- Protects a mains cord where it leaves the tail of a hand-held appliance, and is swung about in use.
- Datum: a plane across the cord, 0.2 outside the housing's end; outward positive.
- Cord: flat, 5.8 x 3.6, PVC sheath. It is clamped separately inside, so this part takes no pull.
- Housing: two shells whose joint lies along the cord's wide axis. They leave an oval hole 8.6 x 6.4. The curved wall round it lies between -0.2 and -3.6.
- The part is threaded on the cord from its bare end before the leads are soldered, then dropped into the lower shell.
- No more than 12 may stand out of the housing, which has a length limit.
- Wet hands, fat, wiping. 100,000 a year.

The cord must not bend over the hard edge of the hole. A soft sleeve spreads the bend, and since the shells close round it, it can be trapped without any fastener.

- TPE is flexible and moulds in one shot, with a core pin for the cord's passage.
- The neck is oval, 8.6 x 6.4 mm, to fill the hole. Being oval it can't turn, and it leaves 1.4 mm of rubber round the cord.
- The neck is 4.4 mm long, a little more than the curved wall needs. Behind it an 11 mm flange, 1.6 mm thick, stops the sleeve from being drawn out.
- Outside, an 11 mm collar covers the hole's edge and stops it from going in.
- From there a cone narrows to 7.8 mm at its end, so it gets softer away from the housing. It stands out 10 mm.
- The passage is 5.8 x 3.6 mm, the cord's own section, so crumbs and splashes find little gap.

The part in CadQuery (millimetres):

```python
"""Cord sleeve. Bend guard; its oval neck lies between the shells."""

import cadquery as cq

CORD_W, CORD_T = 5.8, 3.6  # flat cord H03VVH2-F 2 x 0.75
SLEEVE_D, SLEEVE_WALL, SLEEVE_NECK_L, SLEEVE_L = 11, 1.4, 4.4, 10

sleeve = (
    cq.Workplane("XZ")
    .polyline([(0, 0), (SLEEVE_D / 2, 0), (SLEEVE_D / 2, 2), (CORD_W / 2 + 1, SLEEVE_L), (0, SLEEVE_L)])
    .close()
    .revolve(360, (0, 0), (0, 1))
)
flange = cq.Workplane("XY", origin=(0, 0, -SLEEVE_NECK_L)).circle(SLEEVE_D / 2).extrude(-1.6)
neck = (
    cq.Workplane("XY")
    .slot2D(CORD_W + 2 * SLEEVE_WALL, CORD_T + 2 * SLEEVE_WALL)
    .extrude(-SLEEVE_NECK_L)
)
cord = cq.Workplane("XY").slot2D(CORD_W, CORD_T).extrude(SLEEVE_L, both=True)

result = sleeve.union(neck).union(flange).cut(cord)
```
